A snap catch holds each wing panel of a small aircraft. To free it, the user presses on a rubber membrane in the belly, and this piece passes the push on to the catch.

The membrane is 0.5 mm thick and covers an 18 mm hole; your piece is bonded to the middle of its inner face, which is the datum. The catch's tongue, 16 mm wide, lies about 9.4 mm above it. It ends 6 mm from your axis towards the aircraft's middle and runs on outwards. The membrane can be pushed in by 5 mm. The tongue must rise about 3.5 mm over your piece for the catch to let go, yet a finger that merely rests on the membrane must not touch the tongue.

Rain stays outside the membrane. Two per aircraft, 200 a year.

The heights settle this piece. It needs a free gap below the tongue, and enough stroke left after that gap.

At about 7.9 mm high it leaves 1.5 mm, so a resting finger doesn't reach the catch. A full push of 5 mm then lifts the tongue by 5 - 1.5 = 3.5 mm, just what is needed. Nothing is in hand, so the release must be tried on a first pair.

It is a plain round peg 7 mm across. In an 18 mm hole that leaves a ring of rubber 5.5 mm wide to stretch, and the flat foot gives 38 mm² for glue. The top edge is bevelled by 1.5 mm to a 4 mm flat, so the peg can tilt with the finger without catching the tongue's edge.

I print it in PA12 from powder, standing upright. Such small solid pegs fit between larger pieces in the same build and need no tool.

CAD program (build123d, mm):

```python
"""Catch button."""

import math
from bisect import bisect
from build123d import *

SEAM = 185
TIP = 765
LEADING = [(0, -20), (14, -15), (35, 0), (61, 25), (85, 53), (108, 79), (132, 102), (156, 122), (SEAM, 144), (TIP, 543)]
TRAILING = [(0, 566), (30, 562), (63, 552), (96, 539), (128, 527), (160, 519), (190, 516), (226, 518), (260, 525), (300, 536), (TIP, 677)]
HALF_DEPTH = [(0, 51), (22, 48.5), (48, 42.5), (80, 34.5), (115, 27), (150, 22), (SEAM, 19.5), (TIP, 6.5)]
CAMBER = [(0, -4), (70, -1.5), (130, 3), (SEAM, 4.5), (TIP, 1.5)]
NOSE_DROP = [(0, 0), (110, 0), (SEAM, -1), (TIP, -18.5)]  # anhedral and 3 degrees of washout
TAIL_DROP = [(0, 0), (110, 0), (SEAM, -0.7), (TIP, -11.5)]
REFLEX = [(0, 4.1), (60, 3.7), (110, 3.4), (SEAM, 3.6), (TIP, 2.3)]  # how far the mean line sags at two thirds of the chord
CAMBER_END = 0.82  # the share of the chord where the camber dies out
GLUE = 0.15
CATCH_Y = 292
CATCH_Z = -9
BUTTON_X = 169
BUTTON_D = 7
MEMBRANE_T = 0.5


def faired(rows):
    """A smooth curve through the rows: level on the centre line, straight between the last two."""
    xs, ys = zip(*rows[:-1])
    run = (rows[-1][1] - ys[-1]) / (rows[-1][0] - xs[-1])
    slopes = [0.0] * (len(xs) - 1) + [run]
    for _ in range(50):
        for i in range(1, len(xs) - 1):
            a, b = xs[i] - xs[i - 1], xs[i + 1] - xs[i]
            slopes[i] = (3 * (b * (ys[i] - ys[i - 1]) / a + a * (ys[i + 1] - ys[i]) / b) - b * slopes[i - 1] - a * slopes[i + 1]) / (2 * (a + b))

    def value(x):
        x = abs(x)
        if x >= xs[-1]:
            return ys[-1] + run * (x - xs[-1])
        i = bisect(xs, x) - 1
        h = xs[i + 1] - xs[i]
        t = (x - xs[i]) / h
        return (1 - t) ** 2 * ((1 + 2 * t) * ys[i] + t * h * slopes[i]) + t * t * ((3 - 2 * t) * ys[i + 1] + (t - 1) * h * slopes[i + 1])
    return value


leading, trailing, half_depth, camber, reflex, nose_drop, tail_drop = map(faired, (LEADING, TRAILING, HALF_DEPTH, CAMBER, REFLEX, NOSE_DROP, TAIL_DROP))


def fullness(s):
    return 2.6 * math.sqrt(s) * (1 - s)


def mould(x, s, side):
    """The mould line at the share s of the chord: side 1 above, -1 below, 0 the mean line."""
    length = trailing(x) - leading(x)
    mean = nose_drop(x) + (tail_drop(x) - nose_drop(x)) * s + s * (1 - s) * (camber(x) * 9.2 * (CAMBER_END - s) - reflex(x) * 6.75 * s)
    return Vector(x, leading(x) + length * s, mean + side * (GLUE / 2 + half_depth(x) * fullness(s)))


def height(x, y, side):
    return mould(x, min(max((y - leading(x)) / (trailing(x) - leading(x)), 0), 1), side).Z


def polygon(points, plane=Plane.XY):
    return Face(Wire.make_polygon([plane.from_local_coords((*p, 0)) for p in points]))


def on_belly(x, y, lift=0.0, side=-1):
    """A plane that touches the lower mould line (the upper one, with side 1); its z points into the aircraft."""
    slope = Vector(height(x - 1, y, side) - height(x + 1, y, side), height(x, y - 1, side) - height(x, y + 1, side), 2).normalized() * -side
    return Plane(Vector(x, y, height(x, y, side)) + slope * lift, x_dir=Vector(0, 1, 0).cross(slope), z_dir=slope)


def revolved(points):
    return Solid.revolve(polygon(points, Plane.XZ), 360, Axis.Z)


BUTTON_PLACE = on_belly(BUTTON_X, CATCH_Y, MEMBRANE_T)

high = round(CATCH_Z - BUTTON_PLACE.origin.Z - 1.5, 1)  # a finger that only lies on it doesn't reach the tongue

result = revolved([(0, 0), (BUTTON_D / 2, 0), (BUTTON_D / 2, high - 1.5), (BUTTON_D / 2 - 1.5, high), (0, high)])
```
